In a servo motor's holding brake, six springs press an armature with 75.6 N toward a fixed plate. The disc between them turns with the shaft and must hold 0.318 N m with margin, even if friction falls well below 0.3.

Datum: the armature's face with the brake applied, and the shaft axis. The armature has a 12 mm bore, the plate a 19 mm bore. The plate's distance follows the disc's thickness, up to 4 mm. Three standoffs, 3.2 mm across, stand round the disc at 15 mm radius. The disc slides on a steel hub, a 13 mm square with 2 mm corner radii, which starts 0.88 mm behind the datum and is 4 mm long, including a 0.4 mm lead-in at each end. This joint may have 0.6° of play each way.

Released, the disc runs free at up to 5000 rpm, with only 0.12 mm of total clearance. It stays dry. Quantity: 20,000 a year.

Torque grows with radius, so the disc goes as near the standoffs as is safe: 26.3 mm across leaves 0.25 mm to each. Both faces are relieved by 0.2 mm inside 22 mm, so only the rim rubs. Its mean radius is 12.1 mm, and 2 × 0.3 × 75.6 N × 12.1 mm gives 0.55 N m. The rated torque is still held at friction 0.18.

The whole disc is phenolic lining, with no steel carrier to bond. It is hot-pressed with stock and 1° of draft on the rim, then faced on both sides to 3.4 mm, because its thickness enters directly into the 0.12 mm clearance.

The square is broached to 13.08 mm. That leaves 0.04 mm a side, enough to slide, and 0.04 / 4.5 mm = 0.5° of play. Its edges are chamfered by 0.3 mm to lead onto the hub. Relief and chamfer end the square's full flanks 3.4 − 0.2 − 0.3 = 2.9 mm behind the datum, and the hub's begin at 0.88 + 0.4 = 1.28 mm, so about 1.6 mm of the thickness carries the torque.

CAD program (CadQuery, mm):

```python
"""Friction disc. Its face toward the fixed plate is at z = 0; the datum, the armature's face, is at z = 3.4."""

import math
import cadquery as cq

LEAD_IN = 0.3
DRAFT = 1
LINING = 3.4
HUB_SQUARE = 13
HUB_CORNER = 2
HUB_PLAY = 0.08
LINING_D, LINING_BORE, LINING_RELIEF = 26.3, 22, 0.2  # only the rim rubs


def tan(degrees):
    return math.tan(math.radians(degrees))


def hub_square(grown=0):
    return (
        cq.Workplane("XY")
        .rect(HUB_SQUARE + grown, HUB_SQUARE + grown)
        .extrude(LINING)
        .edges("|Z")
        .fillet(HUB_CORNER + grown / 2)
    )


disc = (
    cq.Workplane("XZ")
    .polyline([(0, 0), (LINING_D / 2 - LINING * tan(DRAFT), 0), (LINING_D / 2, LINING), (0, LINING)])
    .close()
    .revolve(360, (0, 0), (0, 1))
    .cut(hub_square(HUB_PLAY))
)
for z, depth in ((0, LINING_RELIEF), (LINING, -LINING_RELIEF)):
    disc = disc.cut(cq.Workplane("XY", origin=(0, 0, z)).circle(LINING_BORE / 2).extrude(depth))

# lead-in at both ends of the hub square
reach = HUB_SQUARE * 0.7
disc = (
    disc.edges(cq.selectors.BoxSelector((-reach, -reach, -1), (reach, reach, LINING + 1), boundingbox=True))
    .edges("not |Z")
    .chamfer(LEAD_IN)
)

result = disc
```
